A small robot's wheel has a hub in two halves, and this piece closes its outer side and gives the screws that clamp the halves something to pull on. With z outward from the wheel's middle plane, three 2.2 x 8 screws come from inside at radius 8.3, their heads bearing at z -2.2, through a web whose outer face is at z 1.6 with 4.6 mm recesses down to z 1.2; the hub's bore is 24.4 across down to a ledge at z 5.85 and 22.8 below it, and its rim ends at z 10.5. An axle screw with a head 3.8 across and 2 high stands on the web in the middle and must be turned by a 1.5 mm key with this piece fitted; 16,000 a year are needed, for indoor use.

The screws must clamp the hub, not bend a plate. So three bosses, 4.4 mm across, reach from the plate down into the web's recesses, and the plate itself stays 0.15 mm clear of the ledge. The screws have 4.6 mm of thread in 1.7 mm pilots, and none of them shows from outside.

The plate is 1.6 mm thick and 24.2 mm across, with a rim raised by 0.6 mm. A 2 mm hole in the middle passes the key, whose corners measure 1.73 mm, but not the axle screw's head. The screw is therefore captive: turned back, it pushes against the cap and starts the wheel off the robot.

It is moulded in ABS, parted at its back, with no slide. I gate it in the middle, where the hole will be, and drill the sprue out, so no gate mark is left on the visible face.

The model, in FreeCAD:

```python
"""Hub cap."""

import math
import FreeCAD as App
import Part
from FreeCAD import Vector

CORE_DRAFT = 0.75
PLAY = 0.2  # between mouldings that go into each other
LEAD_IN = 0.3
SMALL_PILOT = 1.7
SMALL_BOSS_D = 4.4
BORE_R = 12.3
OUTER_WEB = 1.6
HUB_SCREWS = 3
HUB_SCREW_R = 8.3
CAP_SPIGOT = 0.4
CAP_Z = 7.6
CAP_T = 1.6
CAP_RING_R = 11.2
CAP_RING_H = 0.6
CAP_HOLE_D = 2


def tan(degrees):
    return math.tan(math.radians(degrees))


def post(d, root_z, tip_z, draft=CORE_DRAFT):
    """A round boss or cored hole on the z axis: d at its tip, wider toward its root."""
    height = abs(tip_z - root_z)
    return Part.makeCone(d / 2 + height * tan(draft), d / 2, height, Vector(0, 0, root_z), Vector(0, 0, tip_z - root_z))


def pilot(d, mouth_z, floor_z):
    """Cored hole for a thread-forming screw, with its lead-in."""
    way, mouth = math.copysign(1, floor_z - mouth_z), d / 2 + d * tan(CORE_DRAFT)
    depth = abs(floor_z - mouth_z)
    axis = Vector(0, 0, way)
    lead_in = Part.makeCone(mouth + LEAD_IN, mouth, LEAD_IN, Vector(0, 0, mouth_z), axis)
    core = Part.makeCone(mouth, mouth - depth * tan(CORE_DRAFT), depth - LEAD_IN, Vector(0, 0, mouth_z + way * LEAD_IN), axis)
    return lead_in.fuse(core)


def make_hub_cap():
    """Closes the hub and takes the three screws that clamp both halves against its bosses; a 1.5 key reaches the axle screw through the hole."""
    seat_z, r = CAP_Z - CAP_T, BORE_R - PLAY
    cap = Part.makeCone(r, r - 0.1, CAP_T + CAP_RING_H, Vector(0, 0, seat_z))
    recess = Part.makeCone(CAP_RING_R, CAP_RING_R + 0.1, CAP_RING_H, Vector(0, 0, CAP_Z))
    key_hole = Part.makeCylinder(CAP_HOLE_D / 2, CAP_T + 2, Vector(0, 0, seat_z - 1))
    cap = cap.cut(recess).cut(key_hole)

    boss = post(SMALL_BOSS_D, seat_z, OUTER_WEB - CAP_SPIGOT)
    hole = pilot(SMALL_PILOT, OUTER_WEB - CAP_SPIGOT, seat_z + CAP_SPIGOT)
    for i in range(HUB_SCREWS):
        angle = 2 * math.pi * i / HUB_SCREWS
        place = Vector(HUB_SCREW_R * math.cos(angle), HUB_SCREW_R * math.sin(angle), 0)
        cap = cap.fuse(boss.translated(place)).cut(hole.translated(place))
    return cap.removeSplitter()


result = make_hub_cap()
Part.show(result)
```
